- The backbone of a prosthetic knee and shin; 800 a year, worn outdoors.
- Datum: knee axis along x; y rear, z up.
- Knee head: 54.8 mm wide plus a 1 mm washer each side, 29 mm radius, on a 12 mm axle that an M4 set screw holds. A lobe round the damper's upper pin reaches 37 mm, and swings down between the ears as the knee bends.
- Stop pin: 8 mm, parallel to the axle, at y = −12.0, z = −17.2. Caps of 50 mm on the axle's ends cover it.
- Damper: enters from behind; lower pivot at y = 3, z = −165, 32 mm wide over its bushes, on a pin from each side. Pushes with up to 5.6 kN. Its 10 mm rod comes out below, and reaches z = −204 when the knee is fully bent.
- Lower coupling: 40 mm square flange at z = −196, 24 mm spigot 3 mm high, four 5.5 mm holes on a 31 mm square. Brings 2,000 N and 130 Nm.
- Electronics housing in front: gasket edge 2.4 mm wide at y = −20, up to 62 mm across, z = −193 to −40.
- Covers leave 82 mm inside width at z = −50, 63 mm at −186.
- Screws, at ±x, z: M2.5 for the housing (24.2, −63 and 25.2, −153.5), the control board inside it (14, −106 and 14, −172) and the covers (36, −92 and 26.5, −184); 2.9 mm tapping screws from behind for the knee pad (10, −36) and collar (24.5, −46).
- Electrics: a 6 mm Hall sensor in the outer ear at z = −11.5, its lead in a groove. Three thin leads in 3 mm holes, two thick ones and a breather in 4 mm holes pass the web into the housing.

The damper pushes the axle and the lower pivot apart, so the frame is a tension link between them, and the coupling below bends it. One 7075 milling keeps all bores in line without joints; it is anodised against weather.

Two ears, 7 mm thick and 57 mm apart, leave the head and washers 0.2 mm. Below them the sides taper inward to walls 3.5 mm thick. Bosses 32.1 mm apart hold the M10 fine-threaded pivot pins.

Slots 16 mm wide lighten the walls. Beside them 18 × 3.5 mm remains, so half the damper force gives 44 MPa. The coupling's 130 Nm loads them more: the two walls, 34 mm deep, see 108 MPa in bending even without the web's help. Together that is 152 MPa, about a third of the 450 MPa at which thick 7075-T6 yields. The rear is open for the damper.

A 3 mm web closes the front and stiffens the fork. Wings widen it under the housing, and a raised rim carries the gasket. The floor is 14 mm thick, which gives the coupling's M5 screws 9.5 mm of thread. The spigot's bore runs right through it, so that the damper's rod can pass. The rear pocket's corners are 6.5 mm or more, for a stout cutter.

CAD program (CadQuery, mm):

```python
"""Shin frame."""

import math
import cadquery as cq

UP = (0, 0, 1)
LEFT = (-1, 0, 0)
SIDES = (-1, 1)  # the outer side of the leg, then the inner side
PITCH = {2: 0.4, 2.5: 0.45, 3: 0.5, 4: 0.7, 5: 0.8, 6: 1, 8: 1.25}  # ISO metric coarse
CLEAR = {1.6: 1.8, 2.5: 2.9, 3: 3.4, 4: 4.5, 5: 5.5, 6: 6.6}  # ISO 273 medium
LEAD = 0.4  # chamfer at the mouth of a seat


def polar(radius, angle):
    return radius * math.cos(math.radians(angle)), radius * math.sin(math.radians(angle))


PIVOT_Y, PIVOT_Z = 3, -165  # lower damper pivot from the knee axis
AXLE_D = 12
STOP_RADIUS = 21
STOP_ANGLE = 235
STOP_D = 8
EAR_R, EAR_IN, EAR_OUT = 27, 28.5, 35.5
WALL_IN, WALL_OUT, SEAT_IN = 18.5, 22, 16.05  # lower walls, and the seats of the pivot pins
TAPER_TOP, TAPER_BOTTOM, SEAT_TOP = -46, -120, -152
WEB_FRONT, WEB_BACK, WEB_TOP, WALL_BACK = -18, -15, -30, 16
FLOOR_TOP, FLOOR_BOTTOM, FLOOR_HALF, CORNER_R = -182, -196, 20, 6.5
WALL_WINDOWS, WALL_WINDOW_W, WALL_WINDOW_Y = ((-46, -78), (-102, -148)), 16, -1
LUGS, LUG_T, LUG_R = ((36, -92), (26.5, -184)), 4, 3.5  # the covers' screws pass these
HALL_D, HALL_Z, HALL_GROOVE_W, HALL_GROOVE_DEPTH = 6, -11.5, 3.4, 2.6
LOCK_SCREW = 4
LOCK_THREAD = 9
BASE_SCREW = 5
BASE_SQUARE = 31
BASE_THREAD = 9.5
SPIGOT_D = 24
PAD_SCREWS, COLLAR_SCREWS = [(s * 10, -36) for s in SIDES], [(s * 24.5, -46) for s in SIDES]
TAPPING_CLEAR = 3.2
SMALL_SCREW = 2.5
PIVOT_THREAD = 10
RIM = [(13, -193, 6), (WALL_OUT, -184, 6), (WALL_OUT, -150, 6), (31, -141.5, 6), (31, -118.5, 6), (WALL_OUT, -110, 6), (20.5, -40.3, 6)]
RIM_W, RIM_Y = 2.4, -FLOOR_HALF
WING_HALF, WING_ROOT, WING_TIP = 31.5, (-161, -110), (-153.5, -117)
HOUSING_SCREWS = [(s * x, z) for x, z in ((24.2, -63), (25.2, -153.5)) for s in SIDES]
THIN_LEAD, THICK_LEAD = (1.6, 3), (2.4, 4)  # a lead, and the hole for its seal
ENTRY_X = 26
ENTRY_TOP = -123
ENTRY_PITCH = 7
BREATHER = (-ENTRY_X, ENTRY_TOP - ENTRY_PITCH)
BOARD_Z = -142
BOARD_HOLES = [(s * 14, y) for s in SIDES for y in (36, -30)]


def front(y):
    """The plane of the front view at a depth; it extrudes forwards."""
    return cq.Workplane("XZ", origin=(0, y, 0))


def side(x):
    """The plane of the side view at a distance from the middle; it extrudes towards +x."""
    return cq.Workplane("YZ", origin=(x, 0, 0))


def outline(work, points):
    """A wire through corners (x, y), or (x, y, radius) if rounded; a number between two corners bows that side to this radius."""
    corners, bows = [], {}
    for p in points:
        if isinstance(p, tuple):
            corners.append(p)
        else:
            bows[len(corners) - 1] = p
    ends = []
    for before, here, after in zip(corners[-1:] + corners, corners, corners[1:] + corners[:1]):
        at = cq.Vector(*here[:2])
        if len(here) == 2:
            ends.append((at, None, at))
            continue
        a, b = (cq.Vector(*before[:2]) - at).normalized(), (cq.Vector(*after[:2]) - at).normalized()
        half = math.acos(a.dot(b)) / 2
        run = here[2] / math.tan(half)
        ends.append((at + a * run, at + (a + b).normalized() * (here[2] / math.sin(half) - here[2]), at + b * run))
    work = work.moveTo(ends[0][0].x, ends[0][0].y)
    for k, (_, crown, leave) in enumerate(ends):
        if crown is not None:
            work = work.threePointArc(crown, leave)
        target = ends[(k + 1) % len(ends)][0]
        chord = target - leave
        if k in bows:
            rise = bows[k] - math.sqrt(bows[k] ** 2 - chord.Length**2 / 4)
            work = work.threePointArc(leave + chord * 0.5 + cq.Vector(chord.y, -chord.x).normalized() * rise, target)
        elif chord.Length > 1e-6:
            work = work.lineTo(target.x, target.y)
    return work.close()


def both_sides(half):
    """The corners of a symmetric outline from those of its +x half."""
    return [*half, *[(-p[0], *p[1:]) for p in half[::-1]]]


def holes(work, places, d, depth):
    return work.pushPoints(places).circle(d / 2).extrude(depth)


def lead(at, along, d):
    """The chamfer at the mouth of a seat."""
    return cq.Solid.makeCone(d / 2 + LEAD, d / 2, LEAD, cq.Vector(*at), cq.Vector(*along))


def pilot(d, depth):
    """Diameter and depth of the drill for a blind thread."""
    return round(d - PITCH[d], 2), round(depth + 1.6 * PITCH[d], 1)


LUG_HOLES = [(s * x, z) for x, z in LUGS for s in SIDES]


def wall_x(z):
    """The frame's outer face at a height."""
    return EAR_OUT + (WALL_OUT - EAR_OUT) * min(max((z - TAPER_TOP) / (TAPER_BOTTOM - TAPER_TOP), 0), 1)


def ear_tangent(y, z, way):
    return polar(EAR_R, math.degrees(math.atan2(z, y) + way * math.acos(EAR_R / math.hypot(y, z))))


FRAME_SIDE = [(-FLOOR_HALF, FLOOR_BOTTOM), (FLOOR_HALF, FLOOR_BOTTOM), (FLOOR_HALF, FLOOR_TOP), (WALL_BACK, FLOOR_TOP), (WALL_BACK, WEB_TOP, 10), ear_tangent(WALL_BACK, WEB_TOP, 1),
              EAR_R, (0, EAR_R), EAR_R, ear_tangent(WEB_FRONT, WEB_TOP + 2, -1), (WEB_FRONT, WEB_TOP + 2, 10), (WEB_FRONT, FLOOR_TOP), (-FLOOR_HALF, FLOOR_TOP)]
FRAME_FRONT = both_sides([(WALL_OUT, FLOOR_BOTTOM), (WALL_OUT, TAPER_BOTTOM, 40), (EAR_OUT, TAPER_TOP, 40), (EAR_OUT, EAR_R + 1)])
FRAME_POCKET = both_sides([(SEAT_IN, FLOOR_TOP, CORNER_R), (SEAT_IN, SEAT_TOP, 10), (WALL_IN, SEAT_TOP + 7, 10), (WALL_IN, TAPER_BOTTOM, 40), (EAR_IN, TAPER_TOP, 40), (EAR_IN, EAR_R + 2)])
FRAME_FORK = both_sides([(EAR_IN, WEB_TOP, CORNER_R), (EAR_IN, EAR_R + 2)])
STOP_PIN, STOP_SEAT_D = polar(STOP_RADIUS, STOP_ANGLE), STOP_D + 0.03  # the axle caps keep the pin in
LOCK_X = (EAR_IN + EAR_OUT) / 2
WEB_THREADS = [*[(x, BOARD_Z + y) for x, y in BOARD_HOLES], *HOUSING_SCREWS]
WINGS = both_sides([(WALL_OUT, WING_ROOT[0] - 4.5), (WALL_OUT, WING_ROOT[0], CORNER_R), *[(WING_HALF, z, 5) for z in WING_TIP],
                    (wall_x(WING_ROOT[1]), WING_ROOT[1], CORNER_R), (wall_x(WING_ROOT[1] + 4.5), WING_ROOT[1] + 4.5)])
THIN_ENTRIES = [(-ENTRY_X, ENTRY_TOP), (ENTRY_X, ENTRY_TOP), (ENTRY_X, ENTRY_TOP - ENTRY_PITCH)]
MOTOR_ENTRIES = [(s * ENTRY_X, ENTRY_TOP - 2 * ENTRY_PITCH) for s in SIDES]
RIM_POCKET = both_sides([(WALL_OUT, FLOOR_TOP - RIM_W, 6), *RIM[2:]])  # it ends over the threads in the floor


def lug_outlines():
    """The lugs as seen from the front, each blended into its wall."""
    outlines = []
    for x, z in LUGS:
        foot = 2.2 + 0.6 * (x + LUG_R - wall_x(z))
        flank = [(wall_x(z + way * run) - sunk, z + way * run, *r) for way in SIDES for run, sunk, *r in ((foot + 4.8, 2), (foot + 4.8, 0), (foot, 0, CORNER_R))]
        lug = [*flank[:3], (x + LUG_R, z - 2.3, LUG_R), (x + LUG_R, z + 2.3, LUG_R), *flank[:2:-1]]
        outlines += [[(s * p[0], *p[1:]) for p in lug] for s in SIDES]
    return outlines


def slot(work, across, top, bottom, width):
    """An upright slot between two heights."""
    return work.center(across, (top + bottom) / 2).slot2D(top - bottom, width, 90)


WEB_T = WEB_BACK - WEB_FRONT

frame = outline(side(-EAR_OUT - 1), FRAME_SIDE).extrude(2 * (EAR_OUT + 1))
frame = frame.intersect(outline(front(2 * EAR_R), FRAME_FRONT).extrude(4 * EAR_R))
for lug in lug_outlines():
    frame = frame.union(outline(front(LUG_T / 2), lug).extrude(LUG_T))
frame = frame.union(outline(front(WEB_BACK), WINGS).extrude(WEB_T))
frame = frame.union(outline(front(WEB_FRONT), both_sides(RIM)).extrude(WEB_FRONT - RIM_Y))
frame = frame.cut(outline(front(WEB_FRONT), RIM_POCKET).offset2D(-RIM_W).extrude(WEB_FRONT - RIM_Y))
for places, d in ((THIN_ENTRIES, THIN_LEAD[1]), ([*MOTOR_ENTRIES, BREATHER], THICK_LEAD[1])):
    frame = frame.cut(holes(front(WEB_BACK), places, d, WEB_T))
frame = frame.cut(outline(front(WEB_BACK + 2 * EAR_R), FRAME_POCKET).extrude(2 * EAR_R))
frame = frame.cut(outline(front(2 * EAR_R), FRAME_FORK).extrude(4 * EAR_R))
for ends in WALL_WINDOWS:
    frame = frame.cut(slot(side(-EAR_OUT - 1), WALL_WINDOW_Y, *ends, WALL_WINDOW_W).extrude(2 * (EAR_OUT + 1)))
frame = frame.cut(slot(side(-EAR_OUT), 0, HALL_Z, WALL_WINDOWS[0][0] - 8, HALL_GROOVE_W).extrude(HALL_GROOVE_DEPTH))
frame = frame.cut(holes(side(-EAR_OUT), [(0, HALL_Z)], HALL_D, EAR_OUT - EAR_IN))
frame = frame.cut(holes(side(-EAR_OUT), [(0, 0)], AXLE_D, 2 * EAR_OUT))
frame = frame.cut(lead((EAR_OUT, 0, 0), LEFT, AXLE_D))
frame = frame.cut(holes(side(-EAR_OUT), [STOP_PIN], STOP_SEAT_D, 2 * EAR_OUT))
frame = frame.cut(lead((EAR_OUT, *STOP_PIN), LEFT, STOP_SEAT_D))
frame = frame.cut(holes(side(-WALL_OUT), [(PIVOT_Y, PIVOT_Z)], PIVOT_THREAD, 2 * WALL_OUT))
frame = frame.cut(holes(front(2 * EAR_R), [(LOCK_X, 0)], LOCK_SCREW, 2 * EAR_R))
frame = frame.cut(holes(front(2 * EAR_R), [(LOCK_X, 0)], CLEAR[LOCK_SCREW], 2 * EAR_R - AXLE_D / 2 - LOCK_THREAD))
frame = frame.cut(holes(front(LUG_T / 2), LUG_HOLES, CLEAR[SMALL_SCREW], LUG_T))
frame = frame.cut(holes(front(WEB_BACK), PAD_SCREWS + COLLAR_SCREWS, TAPPING_CLEAR, WEB_T))
frame = frame.cut(holes(front(WEB_BACK), WEB_THREADS, SMALL_SCREW, WEB_T))

base = cq.Workplane("XY", origin=(0, 0, FLOOR_BOTTOM))
frame = frame.cut(base.circle(SPIGOT_D / 2).extrude(FLOOR_TOP - FLOOR_BOTTOM + CORNER_R))
frame = frame.cut(lead((0, 0, FLOOR_BOTTOM), UP, SPIGOT_D))
for d, depth in ((BASE_SCREW, BASE_THREAD), pilot(BASE_SCREW, BASE_THREAD)):
    frame = frame.cut(base.rect(BASE_SQUARE, BASE_SQUARE, forConstruction=True).vertices().circle(d / 2).extrude(depth))

result = frame
```
